- End fitting by which a steel sample rail bolts to the inner face of a frame.
- Datum: the fixing screw, M6, which passes through the lug into a thread in the frame.
- The rail is an angle, 40 mm wide, 50 mm high and 5 mm thick. Its back lies 14 mm to one side of the screw, and its mid-height is level with it. The lug closes its end.
- A second hole in the frame, 6.2 mm, lies 37 mm from the screw on the rail's side. It may be used to stop the rail from turning.
- Between rail end and frame there are 8 mm, of which about 2 are kept for a shim.
- Load: 245 N downward, 34 mm from the screw.
- The rail is moved often. Four a year.

The rail is steel and its end must be closed by something that can be welded on, so the lug is a flat S235 plate, cut by laser and drilled. The 8 mm gap less the shim leaves 6 mm, which is its thickness.

It measures 64 × 54 mm. That is the rail's outline with 2 mm over for the weld at top, bottom and inner edge, and it runs on past the rail's back to take the screw where a key can reach it.

One screw alone would let the rail turn: 245 × 34 = 8.3 N m. A tapped M6 hole, 37 mm from the 6.6 mm screw hole, takes a second screw whose tip enters the frame's plain hole as a peg. It carries 8300/37 = 224 N. The frame thus needs only one thread at each place.

The model, in OpenSCAD:

```openscad
// Rail lug. The origin is the middle of the face welded to the rail: the fixing screw is at x = 24, and z points to the frame.

$fn = 96;

CLEAR_6 = 6.6;
RAIL_LUG = [64, 54];
RAIL_LUG_T = 6;
RAIL_LUG_EYE = 24;
PEG_IN = 37;
PEG_D = 6;
CORNER_R = 2;

module rounded_rectangle(size, r) {
    offset(r = r)
        square([size[0] - 2 * r, size[1] - 2 * r], center = true);
}

linear_extrude(height = RAIL_LUG_T)
    difference() {
        rounded_rectangle(RAIL_LUG, CORNER_R);
        translate([RAIL_LUG_EYE, 0])
            circle(d = CLEAR_6);
        translate([RAIL_LUG_EYE - PEG_IN, 0])
            circle(d = PEG_D);
    }
```
